Twelve of these hold one robot module down on the pierced steel ball below it, though often only two will have found a hole. The ball has 60 mm radius, a 1 mm wall and 6 mm holes.

The claw swings on a 3 mm shaft. The shaft lies 4.5 mm to one side of the ball's crown, and a carrier moves it between 5 and 19 mm above the crown. Lowered, the claw should reach outward and lie on the ball; as the shaft rises it drags inward until it catches a hole's rim. It must not slip out under load. Each working claw gives 60 N of downward pull, at an angle as shallow as 27 degrees, so about 130 N along its length.

Neighbouring claws are 5 mm apart, with a 1.6 mm rib of the carrier and a return spring of 0.35 mm wire, 1.6 mm long, between them. A 0.5 mm rope lifts the claw by 55 degrees with 8 mm of travel. 600 a year.

A hook stays in its hole if the load can't turn it. So the hook's inner face is an arc of 21 mm radius about the shaft: any pull on it points at the shaft and has no lever to lift the claw.

The shape is flat, which suits laser cutting from hardened and tempered spring steel, 1.5 mm thick. At 5 mm pitch that leaves 3.5 mm for a rib and a spring, which take 3.2 mm. The hook is 2.3 mm deep and reaches 4 mm past the arm, so 130 N at its tip gives 130 × 4 / (1.5 × 2.3² / 6) = 390 MPa, well within hardened strip. The arm is 3.6 mm wide.

The rope's hole lies 9 mm from the shaft: over 55 degrees it moves 2 × 9 × sin 27.5° = 8.3 mm, which matches the rope's travel. The spring hooks in at 4.5 mm. Both holes are 1.2 mm, and the pivot is reamed to 3.1 mm so that the claw drops freely.

The part in CadQuery (millimetres):

```python
"""Claw. The arm lies along +x. The hook is concentric with the pivot, so a pull on it can't lift it out of its hole."""

import math
import cadquery as cq

claw_t = 1.5
hook_r, hook_w, hook_angle, hook_point = 21, 2.3, 16, 0.6
claw_hub_r, claw_arm_w, claw_bore = 3, 3.6, 3.1
claw_eye_r, claw_spring_r, claw_hole_d = 9, 4.5, 1.2


def polar(r, angle, centre=(0, 0)):
    return (centre[0] + r * math.cos(math.radians(angle)), centre[1] + r * math.sin(math.radians(angle)))


outer, half = hook_r + hook_w, claw_arm_w / 2
on_arc = lambda r, y: (math.sqrt(r * r - y * y), y)
throat, elbow, point, barb = on_arc(hook_r, -half), on_arc(outer, half), polar(hook_r, -hook_angle), polar(outer, -hook_angle / 2)

claw = (
    cq.Workplane("XY")
    .moveTo(0, -half)
    .lineTo(0, half)
    .lineTo(*elbow)
    .threePointArc((outer, 0), barb)
    .lineTo(*polar(hook_r + hook_point, -hook_angle))
    .lineTo(*point)
    .threePointArc(polar(hook_r, -hook_angle / 2), throat)
    .close()
    .extrude(claw_t)
)
for corner, r in ((elbow, 1.5), (throat, 0.5)):
    claw = claw.edges("|Z").edges(cq.selectors.NearestToPointSelector((*corner, claw_t / 2))).fillet(r)

claw = (
    claw.union(cq.Workplane("XY").circle(claw_hub_r).extrude(claw_t))
    .faces(">Z")
    .workplane(origin=(0, 0, 0))
    .hole(claw_bore)
    .pushPoints([(claw_eye_r, 0), (claw_spring_r, 0)])
    .hole(claw_hole_d)
)

result = claw
```
